The housing holds a servo motor's stator, sheds its heat and joins the end pieces; 1,000 are needed a year, within 80 mm square, for -20 to 120 °C and 9.5 N m of reaction. Measured back from the front face, receptacle upward, a 60.1 mm steel stack fills 24 to 114, with a 3 mm pin from above at 101.5; spigots of 57.96 mm (front) and 60.96 mm (rear, at 127) enter 5.5 mm with O-rings, and on a 70 mm circle, seen from the front, each end takes four M3 screws from 62.5° and the rear a 3 mm dowel at 297.5°. On top sit a 26 mm square receptacle at 109, with M2.5 screws on a 20 mm square and a 23.8 x 1.5 mm gasket, an M3 earth screw at 106.5 and leads rising at 116.4, while M5 cap screws on a 75 mm circle at 45° must be reachable from behind.

The outline is constant along the length, so it is extruded, sawn, bored and milled. Four hollows with R6 roots clear the M5 heads by about 0.4 mm and leave 2.9 mm of wall round the stator.

The shrink fit loads that wall. An interference of 0.11 mm grows to 0.137 at -20 °C, which gives 0.137 / 60 × 69,000 = 158 MPa if the strain is even, and the thin hollows stretch more than the 6 mm sides. That calls for 6061-T6, with about 276 MPa of yield.

The bore is 58 mm for the first 24 mm, then 60. The stack enters from the rear and stops on the 1 mm step. The rear register is 61 mm, so the stack passes it freely. All three diameters are bored in one chucking, which keeps both ends in line.

The gasket pocket is 1.2 mm deep. That puts the gasket below the 0.5 mm grooves in the sides, which would leak, and squeezes it as the receptacle seats on metal. A 10 x 4.2 mm slot behind the stack passes the leads.

The part in FreeCAD (millimetres):

```python
"""Housing. z = 0 is its front face, y is up, and the rear lies at negative z.

Stations (X_...) are measured from the motor's mounting face, 11 mm in front of that.
"""

import math

import FreeCAD as App
import Part
from FreeCAD import Vector

FRAME = 72
HALF = FRAME / 2
FLANGE_T = 11
HOUSING_L = 127
LOBE_W, HOLLOW_R, EDGE_R = 43, 6, 0.5  # flat of each side, root of the corner hollows (clear of an M5 cap head), edges of the profile
GROOVES, GROOVE_W = (-16.4, -10.3, 10.3, 16.4), 1
GROOVE_DEEP = 0.5
X_HOUSING = -FLANGE_T
M3 = 3
M3_CORE = 2.5
M25 = 2.5
M25_CORE = 2.05
TIE_CIRCLE = 70
TIE_ANGLE = 62.5
TIE_TAPPED, TIE_DRILLED = 10, 12
DOWEL_D = 3
DOWEL_IN = 5
DOWEL_ANGLE = 297.5
DOWEL_CORE = 2.8
DOWEL_DRILLED = 6.5
FRONT_REGISTER = 58
REAR_REGISTER = 61
REGISTER_DEEP = 6
LEAD_IN = (0.4, 1)  # across and along, where a seal or the stack goes in
STATOR_D = 60
X_STACK = -35
X_PIN = -112.5
PIN_D = 3
X_POWER = -120
BASE_PITCH = 20
SEAT_D, SEAT_DEEP = 24, 1.2  # the gasket's pocket, deeper than the grooves; the base seats on metal round it
BASE_TAPPED, BASE_DRILLED = 5.7, 6.4
LEAD_SLOT = (10, 4.2)
X_LEAD_SLOT = -127.4
X_EARTH = -117.5


def polar(r, angle):
    return r * math.cos(math.radians(angle)), r * math.sin(math.radians(angle))


def circle_of(d, count, first):
    return [polar(d / 2, first + k * 360 / count) for k in range(count)]


TIE_HOLES = circle_of(TIE_CIRCLE, 4, TIE_ANGLE)
DOWEL_AT = polar(TIE_CIRCLE / 2, DOWEL_ANGLE)
BASE_HOLES = [(u * BASE_PITCH / 2, v * BASE_PITCH / 2) for u, v in ((1, 1), (-1, 1), (-1, -1), (1, -1))]


def turned(points):
    """The solid of revolution about z within an outline of (diameter, z)."""
    outline = [Vector(d / 2, 0, z) for d, z in points]
    face = Part.Face(Part.makePolygon(outline + outline[:1]))
    return face.revolve(Vector(0, 0, 0), Vector(0, 0, 1), 360)


def rounded_outline(corners):
    """A face from corners (x, y) or (x, y, radius); the rounded ones are square."""
    spots = [Vector(c[0], c[1], 0) for c in corners]
    turns = []
    for k, corner in enumerate(corners):
        p = spots[k]
        if len(corner) == 2:
            turns.append([p])
            continue
        radius = corner[2]
        back = (spots[k - 1] - p).normalize()
        ahead = (spots[(k + 1) % len(spots)] - p).normalize()
        middle = p + (back + ahead) * (radius * (1 - math.sqrt(0.5)))
        turns.append([p + back * radius, middle, p + ahead * radius])
    edges = []
    for before, here in zip(turns[-1:] + turns[:-1], turns):
        edges.append(Part.LineSegment(before[-1], here[0]).toShape())
        if len(here) == 3:
            edges.append(Part.Arc(*here).toShape())
    return Part.Face(Part.Wire(edges))


def body_corners():
    """The extruded outline: four lobes with a hollow between each two."""
    lobe = LOBE_W / 2
    side = [(HALF, -lobe, EDGE_R)]
    for g in GROOVES:
        side += [(HALF, g - GROOVE_W / 2), (HALF - GROOVE_DEEP, g - GROOVE_W / 4), (HALF - GROOVE_DEEP, g + GROOVE_W / 4), (HALF, g + GROOVE_W / 2)]
    side += [(HALF, lobe, EDGE_R), (lobe, lobe, HOLLOW_R)]
    return [(x * c - y * s, x * s + y * c, *r) for c, s in ((1, 0), (0, 1), (-1, 0), (0, -1)) for x, y, *r in side]


def mouth(d, z, way):
    """Outline of a bore's lead-in, from the face inward."""
    return [(d + 2 * LEAD_IN[0], z), (d, z + way * LEAD_IN[1])]


def seat_plane(z):
    """Where a receptacle stands on top of a housing; its x runs along the shaft."""
    return App.Placement(Vector(0, HALF, z), App.Rotation(Vector(0, 0, 1), Vector(1, 0, 0), Vector(0, 1, 0), "ZXY"))


def blind_hole(size, core, sized, depth):
    """Drilled at the core's diameter with a 140 degree point, and tapped or reamed to size near its mouth."""
    tip = core / 2 * math.tan(math.radians(20))
    return turned([(0, 0), (size, 0), (size, -sized), (core, -sized), (core, -depth), (0, -depth - tip)])


def slot(length, width, x, depth):
    """A slot along y, centred at x and cut down from z = 0."""
    r = width / 2
    h = length / 2 - r
    wire = Part.Wire([
        Part.LineSegment(Vector(x + r, -h, 0), Vector(x + r, h, 0)).toShape(),
        Part.Arc(Vector(x + r, h, 0), Vector(x, h + r, 0), Vector(x - r, h, 0)).toShape(),
        Part.LineSegment(Vector(x - r, h, 0), Vector(x - r, -h, 0)).toShape(),
        Part.Arc(Vector(x - r, -h, 0), Vector(x, -h - r, 0), Vector(x + r, -h, 0)).toShape(),
    ])
    return Part.Face(wire).extrude(Vector(0, 0, -depth))


def placed(shape, placement):
    return shape.transformed(placement.toMatrix())


HOUSING_BORE = [
    *mouth(FRONT_REGISTER, 0, -1), (FRONT_REGISTER, X_STACK - X_HOUSING), (STATOR_D, X_STACK - X_HOUSING),
    (STATOR_D, REGISTER_DEEP + LEAD_IN[1] - HOUSING_L), (REAR_REGISTER, REGISTER_DEEP - HOUSING_L), *mouth(REAR_REGISTER, -HOUSING_L, 1)[::-1]]

tie_hole = blind_hole(M3, M3_CORE, TIE_TAPPED, TIE_DRILLED)
dowel_hole = blind_hole(DOWEL_D, DOWEL_CORE, DOWEL_IN, DOWEL_DRILLED)
base_hole = blind_hole(M25, M25_CORE, BASE_TAPPED, BASE_DRILLED)
seat = seat_plane(X_POWER - X_HOUSING)
from_front = App.Rotation()
from_rear = App.Rotation(Vector(1, 0, 0), 180)

housing = rounded_outline(body_corners()).extrude(Vector(0, 0, -HOUSING_L))
housing = housing.cut(turned([(0, 0), *HOUSING_BORE, (0, -HOUSING_L)]))

for x, y in TIE_HOLES:
    housing = housing.cut(placed(tie_hole, App.Placement(Vector(x, y, 0), from_front)))
    housing = housing.cut(placed(tie_hole, App.Placement(Vector(x, y, -HOUSING_L), from_rear)))
housing = housing.cut(placed(dowel_hole, App.Placement(Vector(*DOWEL_AT, -HOUSING_L), from_rear)))

down = Vector(0, 0, -1)
seat_cuts = [
    Part.makeCylinder(SEAT_D / 2, SEAT_DEEP, Vector(0, 0, 0), down),
    slot(*LEAD_SLOT, X_LEAD_SLOT - X_POWER, HALF / 2),
    Part.makeCylinder(M3 / 2, HALF / 2, Vector(X_EARTH - X_POWER, 0, 0), down),
    Part.makeCylinder(PIN_D / 2, HALF / 2, Vector(X_PIN - X_POWER, 0, 0), down),
]
for tool in seat_cuts:
    housing = housing.cut(placed(tool, seat))
for u, v in BASE_HOLES:
    housing = housing.cut(placed(base_hole, seat * App.Placement(Vector(u, v, 0), App.Rotation())))

result = housing.removeSplitter()
Part.show(result)
```
